A pool robot's handle straddles a hollow lug on each side of the shell and swings 56° each way under water. Inward from the seat for the pin's head, which lies in an 8.6 mm counterbore 4.5 mm deep, the pin passes the handle's outer cheek (6.7 mm bore, to 3.1 mm), the lug (6.8 mm bore, 3.5 to 19.5 mm) and the handle's inner cheek (5.2 mm bore, 19.9 to 23.5 mm); only the outside is within reach. Lifting the flooded robot puts 37.5 N across each pin, and leaning on the handle at its stop about 300 N, mostly near the outer cheek; 100,000 are needed a year.

Since only the outside can be reached, the pin has to lock itself, so it is a snap pin moulded in acetal, which is springy, slides well wet and can't rust.

A 6.5 mm shank fills the outer cheek and the lug, then steps down to a 5 mm tail for the inner cheek. The tail is split, and its two barbs stand 0.5 mm proud just beyond that cheek. Pressed together they measure 5.0 mm and pass the 5.2 mm bore. The 11 mm of slit behind them keeps the strain near 1.3%. The slit also lets air out of the lug as the robot sinks.

Two flutes along the shank thin its heavy section, which would otherwise sink or form voids. They leave about 25 mm² at the outer cheek, so 300 N there gives 12 MPa in shear. The 8 mm head, 2 mm high, lies below the handle's surface.

CAD program (CadQuery, mm):

```python
"""Handle pin. Fluted pin with a thinner tail that is split and barbed, along x from under its head. The slit also lets the air out of the shell."""

import math
import cadquery as cq

DRAFT = 1.0
RIB_DRAFT = 0.7
HANDLE_OUTER = (127, 75, 34, 117.5)  # half width, corner radius, straight leg, crown
LUG_Y = (103, 119)
HINGE_PIN = 6.5
HINGE_TAIL = 5
HINGE_HEAD = (8, 2)
HINGE_SEAT = HANDLE_OUTER[0] - 4.5


def lean(height, angle=DRAFT):
    """How far a drafted face moves over that height."""
    return abs(height) * math.tan(math.radians(angle))


def pad_outline(length, width, r, inset=0):
    return cq.Sketch().rect(length - 2 * inset, width - 2 * inset).vertices().fillet(max(r - inset, 0.2))


def pad(x0, x1, y0, y1, z0, z1, r, angle=RIB_DRAFT):
    """A rib, pad or pocket with these sides at z0, drafted toward z1."""
    length, width = x1 - x0, y1 - y0
    end = pad_outline(length, width, r, lean(z1 - z0, angle)).moved(cq.Location((0, 0, z1 - z0)))
    return (
        cq.Workplane("XY", origin=((x0 + x1) / 2, (y0 + y1) / 2, z0))
        .placeSketch(pad_outline(length, width, r), end)
        .loft(ruled=True)
    )


r, tail, (head, height), barb = HINGE_PIN / 2, HINGE_TAIL / 2, HINGE_HEAD, 0.5
shank, grip = HINGE_SEAT - LUG_Y[0], HINGE_SEAT - LUG_Y[0] + 4.2
pin = (
    cq.Workplane("XY")
    .polyline([(-height, 0), (grip, 0), (grip, tail), (shank, tail), (shank, r), (0, r), (0, head / 2), (-height, head / 2)])
    .close()
    .revolve(360, (0, 0, 0), (1, 0, 0))
)

# Each barb is half of the tail's round, set out from the slit: pressed together they fit the bore
barbs = cq.Workplane("YZ", origin=(grip, 0, 0)).slot2D(2 * barb + HINGE_TAIL, HINGE_TAIL).extrude(3.5 - 2.7)
lead_in = (
    cq.Workplane("YZ", origin=(grip + 3.5 - 2.7, 0, 0))
    .slot2D(2 * barb + HINGE_TAIL, HINGE_TAIL)
    .extrude(2.7, taper=math.degrees(math.atan2(0.9, 2.7)))
)
pin = pin.union(barbs).union(lead_in)

flute = pad(1.5, grip - 12.5, -0.9, 0.9, 0.9, 4, 0.5, -DRAFT)
slit = pad(grip - 11, grip + 5, -0.7, 0.7, 0, 4, 0.6, -RIB_DRAFT)
for pocket in (flute, slit):
    pin = pin.cut(pocket).cut(pocket.mirror("XY"))

result = pin
```
